The piece sits on a hoist motor's shaft end and turns a clutch disc through three steel pins, 6 x 40 mm, which it holds. Positions count from the motor flange's face toward the clutch.

The shaft end is 14 mm across with a 5 mm key, and reaches from a 15 mm shoulder at 1 mm to 14 mm. The next shaft begins at 15 mm. The clutch disc lies from 25.5 to 29.5 mm. It has six holes of 6.4 mm, 32.5 mm from the axis and 60 degrees apart; the pins take every other one. Between driver and disc a 54 mm flange must pass inside the pins. The pins should reach about 45 mm, so that they enter the disc well before the motor is home. Torque is 3.1 Nm at most, with up to 120 starts an hour to 2,800 rpm. Stay within 45 mm of the axis. One per hoist, 150 yearly.

Frequent starts favour a light disc, and 3.1 Nm puts only 32 N on each pin. Aluminium 6061 does the job at 0.16 kg, a third of the same disc in steel.

It is 78 mm across, which leaves 3.5 mm outside the pin holes, and 13 mm thick, the full length of the shaft end. Against the shoulder it keeps 1 mm from the motor flange. On that side the bore's chamfer is only 0.2 mm and opens to 14.36 mm, so the disc meets the 15 mm shoulder on a ring 0.32 mm wide. The 0.4 mm of the other end would leave 0.12 mm, which pressing can crush. The shaft's designer is asked for a radius of at most 0.2 mm in the corner at the shoulder, so that the chamfer clears it.

The pin holes are reamed to 5.98 mm for a press fit and are 9 mm deep. Their closed floor sets each pin's reach: 14 - 9 + 40 = 45 mm. It also stops a pin from working back into the flange. The holes have a lead-in for pressing.

The bore is 13.96 mm, pressed onto the 14 mm shaft, with a broached keyway to carry the torque. Outside and bore are turned in one chucking, so the disc runs true.

CAD program (FreeCAD, mm):

```python
"""Clutch driver. Z runs along the shaft toward the motor, whose flange has its face at Z = 76: a position in the brief is 76 - Z."""

import math
import FreeCAD as App
import Part
from FreeCAD import Vector

PIN_PRESS = 0.02
CLUTCH_D = 78
CLUTCH_PINS = 32.5
DRIVER_Z = (62, 75)
KEYS = {3: (3, 1.8, 1.4), 4: (4, 2.5, 1.8), 5: (5, 3, 2.3), 8: (7, 4, 3.3)}  # DIN 6885: height, depth in the shaft, depth in the hub
Z = Vector(0, 0, 1)


def drill(piece, points, d, depth, sink):
    """Cuts countersunk blind holes that run up from the points."""
    for point in points:
        piece = piece.cut(Part.makeCylinder(d / 2, depth, point, Z))
        piece = piece.cut(Part.makeCone(sink / 2, d / 2, (sink - d) / 2, point, Z))
    return piece


def ring_of(radius, count, start=0, about=(0, 0)):
    return [(about[0] + radius * math.cos(a), about[1] + radius * math.sin(a)) for a in (math.radians(start + 360 * k / count) for k in range(count))]


def stepped(z, steps, lead=0.5):
    """The outline (radius, z) of a shaft that starts at z and runs through steps (diameter, end), with a chamfer at each end."""
    line = []
    for d, end in steps:
        line += [(d / 2, z), (d / 2, end)]
        z = end
    (r0, z0), (r1, z1) = line[0], line[-1]
    return [(r0 - lead, z0), (r0, z0 + lead), *line[1:-1], (r1, z1 - lead), (r1 - lead, z1)]


def bored(d, z0, z1, lead=0.5):
    """The outline (radius, z) of a bore with a lead-in at each end."""
    return [(d / 2 + lead, z0), (d / 2, z0 + lead), (d / 2, z1 - lead), (d / 2 + lead, z1)]


def section(outside, inside):
    """Half the section of a turned piece."""
    points = [Vector(r, 0, z) for r, z in [*outside, *reversed(inside)]]
    return Part.Face(Part.makePolygon(points + points[:1]))


def keyway(d, width, z0, z1):
    return Part.makeBox(d / 2 + KEYS[width][2], width, z1 - z0, Vector(0, -width / 2, z0))


# The bore's chamfer is smaller on the flange's side, where the disc stands on the shaft's 15 mm shoulder.
DRIVER = (stepped(DRIVER_Z[0], [(CLUTCH_D, DRIVER_Z[1])]), [*bored(13.96, *DRIVER_Z, 0.4)[:2], *bored(13.96, *DRIVER_Z, 0.2)[2:]])
DRIVER_BORES = [Vector(x, y, DRIVER_Z[0]) for x, y in ring_of(CLUTCH_PINS, 3, 60)]

part = section(*DRIVER).revolve(Vector(0, 0, 0), Z, 360)
part = part.cut(keyway(14, 5, *DRIVER_Z))
part = drill(part, DRIVER_BORES, 6 - PIN_PRESS, 9, 6.8)

result = part
Part.show(result)
```
